When a sweeper bucket is emptied or lifted by crane, its hinged hood swings open until a steel block on it strikes a stop on the bucket. Your part is the face that the block strikes.

It stands on a plate that slopes down 20 degrees toward the block. Behind it are two upright ribs, 10 mm thick at 55 mm centres, with vertical front edges that rise 115 mm from the plate.

Measure heights from the foot of your striking face. The block is 50 mm wide and central between the ribs, and it lands flat on a vertical face between 100 and 128 mm up. Above 128 mm the hood's beam comes through, so stay below that. The worst push is 9 kN, horizontal, toward the ribs. It works outdoors, and we need 300 a year, two to a bucket.

A length of 100 × 10 mm S355 flat bar does this job with two saw cuts. The foot is mitred at 20 degrees, so the bar stands vertical on the sloping plate and the block meets it flat.

The front face is 120 mm high. That gives the block about 20 mm of bearing height and stays 8 mm below the beam. Contact pressure is 9,000 / (50 × 20) = 9 MPa.

Between the ribs the bar bends. With the push spread over the block's 50 mm and the ribs at 55 mm centres, the moment is 67.5 N m. If only the 20 mm of height that is touched resists it, 10 mm of thickness gives about 200 MPa, which S355 carries. The 100 mm width leaves 17.5 mm outside each rib for a fillet weld.

The part in FreeCAD (millimetres):

```python
"""Stop pad. Its foot is mitred to stand flat on the sloping plate.

The origin is the bucket's lower rear corner, in the pad's middle plane. The foot of the
striking face, from which the brief measures heights, lies at x = 207, z = 460; the block comes from +x.
"""

import FreeCAD as App
import Part
from FreeCAD import Vector
from math import cos, radians, sin, tan

PLATE = 10
LEAN = 20
WALL_H = 503
PAD_X = 207
PAD_W = 100
PAD_TOP = 580


def on_wall(up):
    return up * sin(radians(LEAN)), up * cos(radians(LEAN))


def on_fold(x):
    """The point of the sloping plate's upper face at x."""
    corner_x, corner_z = on_wall(WALL_H)
    return x, corner_z - (x - corner_x) * tan(radians(LEAN))


back = PAD_X - PLATE
profile = [on_fold(back), on_fold(PAD_X), (PAD_X, PAD_TOP), (back, PAD_TOP)]
points = [Vector(x, PAD_W / 2, z) for x, z in profile]
face = Part.Face(Part.makePolygon(points + [points[0]]))
result = face.extrude(Vector(0, -PAD_W, 0))
Part.show(result)
```
